A removable meat grinder hangs on the side of a bandsaw's case, driven by a shaft that comes through the wall. This bracket stays on the case and carries both the grinder and the drive's last bearing. Distances run outwards from the wall, on the shaft's axis.

- Wall: two M8 bolts, 43 mm above and below the axis.
- Bearing: a 6203 (17 × 40 × 12), from 0 to 12.
- Grinder body: a 44 mm socket, 30 mm deep, whose mouth stands at 17.
- Auger: its 25.9 mm journal turns inside the bracket from 36 outwards.
- An M8 cross bolt through the body, 23 mm below the axis and at 36, locks the body. It must not go in while the body stands a few millimetres short of home.
- Torque: 15 Nm.
- Meat juice and washing; 1,200 a year.

Bearing seat and spigot must share one axis, and a flange has to stand round them, which makes a compact casting. It is sand-cast iron with 2 degrees of draft on the flange, turned, drilled, milled across the spigot for the cross bolt's notch, and tinned against juice.

The flange is a diamond, 10 mm thick and 112 mm high, because there are only two bolts. Each takes 15 / 0.086 = 174 N across it. A 60 mm collar leaves 10 mm of iron round the bearing and ends at 17, where the body's mouth seats.

The spigot is 43.85 mm across, 0.15 mm under the socket, and runs to 46. Its 28 mm bore clears the journal by 1 mm a side. The bearing presses into 39.98 mm against a shoulder.

A notch 8.4 mm wide and 3 mm deep under the spigot takes the cross bolt, which also stops the body turning. The spigot runs on 5.8 mm past the notch and blocks the bolt while the body is up to 14 mm short of home; a wider gap at the collar is plain to see.

CAD program (FreeCAD, mm):

```python
"""Grinder bracket."""

import math

import FreeCAD as App
import Part
from FreeCAD import Vector

CLEAR = {4: 4.5, 5: 5.5, 6: 6.6, 8: 9}
BRACKET_T, BRACKET_BOLT, COLLAR_D, BODY_0, SPIGOT_D, SPIGOT_1 = 10, 43, 60, 17, 44, 46
JOURNAL = 26
CROSS_Z = 36
CROSS_Y = -23

BRACKET_BORE = [(39.98, 12), (33, 13), (JOURNAL + 2, SPIGOT_1)]  # a 6203 bearing
BRACKET_OUTLINE = [(9, -56), (37, 0), (9, 56), (-9, 56), (-37, 0), (-9, -56)]
CROSS_NOTCH = (CROSS_Y + 4.2, 8.4)


def outline(z, inset):
    """The rounded bracket outline at height z, moved inwards by inset."""
    points = [Vector(x, y, z) for x, y in BRACKET_OUTLINE]
    arcs = []
    for i, p in enumerate(points):
        r = 34 if p.y == 0 else 10
        a = (points[i - 1] - p).normalize()
        b = (points[(i + 1) % len(points)] - p).normalize()
        half = a.getAngle(b) / 2
        inward = (a + b).normalize()
        centre = p + inward * (r / math.sin(half))
        scale = (r - inset) / r
        start = centre + (p + a * (r / math.tan(half)) - centre) * scale
        end = centre + (p + b * (r / math.tan(half)) - centre) * scale
        arcs.append((start, centre - inward * (r - inset), end))
    edges = []
    for i, (start, mid, end) in enumerate(arcs):
        edges.append(Part.Arc(start, mid, end).toShape())
        edges.append(Part.LineSegment(end, arcs[(i + 1) % len(arcs)][0]).toShape())
    return Part.Wire(edges)


plate = Part.makeLoft(
    [outline(0, 0), outline(BRACKET_T, BRACKET_T * math.tan(math.radians(2)))], True, True
)

collar = Part.makeCylinder(COLLAR_D / 2, BODY_0)
spigot = Part.makeCylinder((SPIGOT_D - 0.15) / 2, SPIGOT_1)
spigot = spigot.makeChamfer(0.5, [e for e in spigot.Edges if e.BoundBox.ZMin > SPIGOT_1 - 0.1])
bracket = plate.fuse(collar).fuse(spigot)

for d, z in BRACKET_BORE:
    bracket = bracket.cut(Part.makeCylinder(d / 2, z))

for s in (-1, 1):
    bolt = Part.makeCylinder(CLEAR[8] / 2, BRACKET_T + 10, Vector(0, s * BRACKET_BOLT, -5))
    bracket = bracket.cut(bolt)
notch = Part.makeBox(
    60, CROSS_NOTCH[0] + 30, CROSS_NOTCH[1], Vector(-30, -30, CROSS_Z - CROSS_NOTCH[1] / 2)
)

result = bracket.cut(notch).removeSplitter()
Part.show(result)
```
